Under each rear motor of a drone hangs a plastic pod, 72 mm across, that holds the motor's speed controller. We need the pod's floor, which must also cool the controller: 10 A in the hover, 41 A in bursts of seconds, with air up to 40 °C and the rotor's downwash all round. With x outward along the arm from the pod's centre, four M3 screws hold it on a 59 mm circle at 52, 128, 232 and 308°. The pod's opening also runs inward to x = -43, where it is 37 mm wide outside and 27 mm inside. The controller is a 61 mm round board, pressed on a 0.5 mm thermal pad by two M2.5 screws at y = ±26.5. Board and pad are notched at the rim: 8 mm wide round each of the pod's four screws, and 5 mm wide at x = 29.5, y = 3 to let water through. The arm droops outward by 2.5°, so rain that gets in collects at the outer end. Make 300 a year.

Heat has to cross the floor and leave by its underside, so the floor itself is the heat sink, milled from 6061-T6. At 300 a year a casting tool wouldn't pay, and two set-ups do it: fins and holes from one side, the flat controller face from the other.

It is a 68 mm disc with a 28 mm wide tail that closes the opening toward the arm. The plate is 2.5 mm thick, enough for the controller's M2.5 threads. Seven fins, 2 mm thick and 3.5 mm high, stand 6 mm apart. They add roughly 2,800 mm² to the disc's 3,600 mm². The 4 mm channels run along the arm and are open at the rim, so air can pass; the two middle ones start at x = -10.

Outside the last fins the plate is bare, and there the pod's screw heads find flat seats. A 2.5 mm drain lies at x = 29.5, the low end.

CAD program (CadQuery, mm):

```python
"""Rear heat sink. z = 0 is the arm's axis: the controller's face lies at z = -13, and the fins point down to z = -19."""

import math
import cadquery as cq

SIDES = (1, -1)
CLEAR = {2: 2.4, 2.5: 2.9, 3: 3.4, 4: 4.5}
CLAMP_FACE = -43
POD_PCD, POD_SCREW_ANGLES = 59, (52, 128, 232, 308)
COVER_Z = -13
SINK_D, SINK_T, SINK_W, FIN_Z, FIN_T, FIN_PITCH, FIN_COUNT = 68, 2.5, 28, -19, 2, 6, 7
ESC_HOLES = ((0, 26.5), (0, -26.5))
DRAIN_AT, DRAIN_D = (29.5, 3), 2.5  # at the pod's low end


def ring(pcd, angles):
    return [(pcd / 2 * math.cos(math.radians(a)), pcd / 2 * math.sin(math.radians(a))) for a in angles]


FIN_Y = [FIN_PITCH * (k - (FIN_COUNT - 1) / 2) for k in range(FIN_COUNT)]

tongue = cq.Workplane("XY", origin=(CLAMP_FACE + 0.2, 0, FIN_Z)).box(
    -CLAMP_FACE - 0.2, SINK_W, COVER_Z - FIN_Z, centered=(False, True, False)
)
sink = (
    cq.Workplane("XY", origin=(0, 0, FIN_Z))
    .circle(SINK_D / 2)
    .extrude(COVER_Z - FIN_Z)
    .union(tongue)
    .edges("|Z")
    .filter(lambda e: CLAMP_FACE + 1 < e.Center().x < -1)
    .fillet(6.5)
)

# channels between the fins, and lands for the screw heads
channel_depth = COVER_Z - SINK_T - FIN_Z
sink = (
    sink.copyWorkplane(cq.Workplane("XY", origin=(0, 0, FIN_Z)))
    .pushPoints([(0, y + FIN_PITCH / 2) for y in FIN_Y[:-1] if abs(y + FIN_PITCH / 2) > FIN_PITCH])
    .rect(2 * SINK_D, FIN_PITCH - FIN_T)
    .cutBlind(channel_depth)
    .pushPoints([(SINK_D / 2 - 10, side * FIN_PITCH / 2) for side in SIDES])
    .slot2D(SINK_D, FIN_PITCH - FIN_T)
    .cutBlind(channel_depth)
    .pushPoints([(0, side * (FIN_Y[-1] + FIN_T / 2 + SINK_D / 2)) for side in SIDES])
    .rect(2 * SINK_D, SINK_D)
    .cutBlind(channel_depth)
)

sink = (
    sink.copyWorkplane(cq.Workplane("XY", origin=(0, 0, COVER_Z)))
    .pushPoints(ring(POD_PCD, POD_SCREW_ANGLES))
    .hole(CLEAR[3])
    .pushPoints(ESC_HOLES)
    .hole(2.5, SINK_T)
    .pushPoints([DRAIN_AT])
    .hole(DRAIN_D, SINK_T)
)

result = sink
```
